A thin metal bellows seals the stem of a tritium valve. Its upper end needs an anchor that also closes the joint between valve body and bonnet. Take the top of the copper gasket as zero, up positive.

- Gasket: 19.2 mm inside, 23.8 mm outside, 0.8 mm thick. From below, a rounded bead on the body presses on a 21.5 mm circle.
- Bonnet: a flat face at +2.4 presses down with 7 to 12 kN. Its skirt has a 24 mm bore. A relief 13.5 mm in diameter and 1.2 mm deep is sunk in the face.
- Bellows: 316L, ending in a cuff with an 11 mm bore and a wall of 0.24 mm, coming up from below.

The gas side sees vacuum to 10 bar and a 120 °C bake, with no polymer. Bellows and anchor are replaced together. Quantity: 300 a year.

The ring is turned from 316L, like metal to a bellows that must be welded to it, and electropolished. It is 2 mm thick and 23.95 mm across, so the bonnet's 24 mm skirt centres it.

On the underside a bead of 1 mm radius stands 0.4 mm proud on the 21.5 mm circle, straight above the body's bead. The bonnet's face bears directly over it, so the clamping force squeezes the ring and doesn't bend it. At 7 kN the gasket gets about 104 N for each millimetre of circle.

The cuff passes up through the 11.5 mm bore. A thick edge would draw the heat away from a 0.24 mm wall, so the bore ends in a lip only 0.4 mm thick and 0.8 mm high. The electron-beam weld runs along its top. The lip stands inside the bonnet's 1.2 mm relief, which leaves 0.4 mm above it for the weld.

CAD program (CadQuery, mm):

```python
"""Weld ring. Z = 0 is its flat underside, 0.4 mm above the top of the gasket."""

import cadquery as cq

FIT = 0.05  # play of sliding and centring fits, off the shaft
EDGE = 0.3  # broken edges
BEAD_H = 0.4
BEAD_R = 1
PILOT_D = 24
SEAL_D = 21.5
LIP_T = 0.4
RING_BORE = 11.5
RING_T = 2
RING_LIP = 0.8

ring = (
    cq.Workplane("XY")
    .circle((PILOT_D - FIT) / 2)
    .extrude(RING_T)
    .faces("<Z").edges().chamfer(0.2)
    .faces(">Z").edges().chamfer(EDGE)
)
ring = ring.union(
    cq.Workplane("XY").circle(RING_BORE / 2 + LIP_T).extrude(RING_T + RING_LIP)
)
ring = ring.cut(
    cq.Workplane("XY").circle(RING_BORE / 2).extrude(RING_T + RING_LIP)
)

# sealing bead
bead = (
    cq.Workplane("XZ")
    .moveTo(SEAL_D / 2, BEAD_R - BEAD_H)
    .circle(BEAD_R)
    .revolve(360, (0, 0, 0), (0, 1, 0))
)

result = ring.union(bead)
```
